The door of a wooden model safe turns on an upright 3 mm maple dowel, and two of its bearings, 40,000 a year, have to be fixed between the door's plates without glue. Seen from above with the dowel's centre as datum, the plates leave a 4.6 mm gap whose middle lies 1.8 mm in front of the dowel; slots of 4.9 x 4 mm, centred 12 mm along the door, go through one 4 mm plate behind the gap and two in front of it, and the rear plate is cut back to 7 mm from the dowel. Fixed eyes above and below leave 4.5 mm of height, the safe's front face is 4.5 mm behind the dowel, and a push on the wide-open door pulls each bearing with 87 N along the door.

With 4.5 mm of height to fill, a flat piece of 4 mm birch plywood fits with 0.25 mm of play above and below. It is laser-cut, with the eye and the tab in one outline.

The eye is 8 mm across, so it passes the safe's front face with 0.5 mm to spare at every door angle. Its 3.3 mm bore turns freely on the 3 mm dowel.

The arm fills the 4.6 mm gap. Because the eye sits 1.8 mm off its middle, the pull also bends it: 87 / 18.4 + 87 x 1.8 / 14.1 gives about 16 MPa, which plywood carries.

A cross-tab 5 mm wide and 16.6 mm long grips in all three plates and ends flush with both outer faces. The pull therefore goes straight into the door, with no fastener.

The part in FreeCAD (millimetres):

```python
"""Hinge leaf, seen from above with +Y to the rear.

The origin is in the middle of the gap, 66 mm along the door from the dowel, whose centre is at (-66, 1.8).
PIVOT_Y and GAP_Y are measured from the back of the rear plate.
"""

import FreeCAD as App
import Part
from FreeCAD import Vector

T = 4  # birch plywood, sanded and sorted to 3.8 to 4; joints grip on cut sizes, never on the thickness
LEAD_IN = 0.5
GAP = 4.6
GAP_Y = -T - GAP / 2
PIVOT_X = -66
PIVOT_Y = -4.5
LEAF_R = 4
PIN_BORE = 3.3
LEAF_X = -54
LEAF_TAB = 5


def hinge_arm(end):
    """Lies between the door plates, with an eye for the hinge pin. The door has four such arms, two on these leaves and two on other pieces; they share the load when it meets its stop."""
    pivot = Vector(PIVOT_X, PIVOT_Y - GAP_Y, 0)
    arm = Part.makeBox(end - PIVOT_X, GAP, T, Vector(PIVOT_X, -GAP / 2, 0))
    eye = Part.makeCylinder(LEAF_R, T, pivot)
    bore = Part.makeCylinder(PIN_BORE / 2, T, pivot)
    return arm.fuse(eye).cut(bore)


tab_length = GAP + 3 * T
tab = Part.makeBox(
    LEAF_TAB,
    tab_length,
    T,
    Vector(LEAF_X - LEAF_TAB / 2, -T / 2 - tab_length / 2, 0),
)
tab = tab.makeFillet(LEAD_IN, [e for e in tab.Edges if e.BoundBox.ZLength > T / 2])

result = hinge_arm(LEAF_X + LEAF_TAB).fuse(tab).removeSplitter()
Part.show(result)
```
